On a camera gimbal, a flat crank stands beside the tray's side plate and must be held parallel to it, with 10.69 mm between their faces. One M3 screw at the tilt axis already has its own packing. Yours is the second point, 20 mm below, where another M3 screw passes through the crank into a thread in the side plate.

The crank is 8 mm wide there. The nose of a fixed leg, 10 mm in radius about the tilt axis, swings past between the two plates and must not be touched.

If the servo stalls, the crank sees up to 0.27 N m about the tilt axis, which puts about 14 N sideways on your point. One per gimbal, 2,000 a year, outdoors.

The crank stays parallel only if this length is right and both ends are square, so it is turned from 6061-T6 bar, faced to 10.69 mm and anodised.

The bore is 3.2 mm, close round the M3 screw, so that the sleeve can't sit far off centre. The outside is the free choice. At 5.5 mm it lies about under the screw's head, so the clamp force runs straight through, and it stays inside the 8 mm crank. It also keeps more than 7 mm from the leg's nose: 20 - 10 - 2.75.

The wall of 1.15 mm gives 15.7 mm² of section. Even 800 N from the screw is only 51 MPa. Friction under that clamp holds the 14 N of a stalled servo, so the sleeve needs no shoulder or flat.

CAD program (FreeCAD, mm):

```python
"""Crank spacer."""

import FreeCAD as App
import Part
from FreeCAD import Vector

INCH = 25.4
BEARING_W = 9 * INCH / 64
BEARING_INNER_W = 11 * INCH / 64
BEARING_FLANGE_T = INCH / 32
BEARING_PROUD = (BEARING_INNER_W - BEARING_W) / 2
LEG_X = 69
CHEEK_OUT = LEG_X - BEARING_FLANGE_T - BEARING_PROUD  # the side plate's outer face, from the gimbal's middle
CRANK_X = 78.5
SPACER_D = 5.5
CRANK_SPACER_L = CRANK_X - CHEEK_OUT
CRANK_SPACER = 3.2, SPACER_D, CRANK_SPACER_L


def spacer(bore, diameter, length):
    sleeve = Part.makeCylinder(diameter / 2, length)
    return sleeve.cut(Part.makeCylinder(bore / 2, length + 2, Vector(0, 0, -1)))


result = spacer(*CRANK_SPACER)
Part.show(result)
```
